Between the corners of a cart, flat steel cover panels are held by small brackets fixed to the frame's underside. Seen from that underside, each bracket takes two M8 screws, 32 and 352 mm below it, on one vertical line, and the panel's back lies flat against it. The panels come off for service, and by then nobody can hold a nut behind them. Besides a few kilograms of panel, a bracket must stand a boot pushing inward with 500 N at the lower screw. One bracket should serve every place on the cart; at 720 a year it has to be cheap.

With this many to make, I want a sawn length with two holes and nothing else. S235 angle 40 x 40 x 4, 390 long, gives a flat face for the panel and a second leg that stiffens it against the push.

At the top weld the boot's moment is 500 x 352 = 176 N m. The section modulus is about 1,600 mm³, so the stress is 110 MPa against a yield of 235. A flat bar 40 x 4, with 107 mm³, would simply fold.

Four millimetres hold only three turns of an M8 thread, so the holes are 10.5 mm and take the collars of weld nuts. They sit 22 mm from the angle's corner. There a nut of 14 across flats clears the other leg by about 10 mm and stays well inside the free edge.

CAD program (build123d, mm):

```python
"""Skirt hanger."""

from build123d import *

X, Y, Z = Vector(1, 0, 0), Vector(0, 1, 0), Vector(0, 0, 1)
deck_t = 10
deck_z = 650
channel_h = 120
under_z = deck_z - deck_t
band_z = under_z - channel_h
hanger_w, hanger_t, hanger_l, hanger_hole, nut_hole = 40, 4, 390, 22, 10.5
screw_zs = (488, 168)


def at(origin, x_dir=X, z_dir=Z):
    return Location(Plane(origin, x_dir, z_dir))


def outline(points, plane=Plane.XY):
    """A sketch through corners (x, y) or (x, y, radius)."""
    with BuildSketch(plane) as sketch:
        with BuildLine():
            Polyline(*[p[:2] for p in points], close=True)
        make_face()
        for x, y, radius in (p for p in points if len(p) == 3):
            fillet(sketch.vertices().sort_by_distance((x, y, 0))[0], radius)
    return sketch.sketch


def angle_section(w, t):
    return outline([(0, 0), (w, 0), (w, t), (t, t), (t, w), (0, w)])


hanger_nuts = [at((hanger_hole, hanger_t, z - band_z), Z, Y) for z in screw_zs]

with BuildPart() as hanger:
    extrude(angle_section(hanger_w, hanger_t), hanger_l, dir=-Z)
    with Locations(*hanger_nuts):
        Hole(nut_hole / 2, hanger_t)

result = hanger.part
```
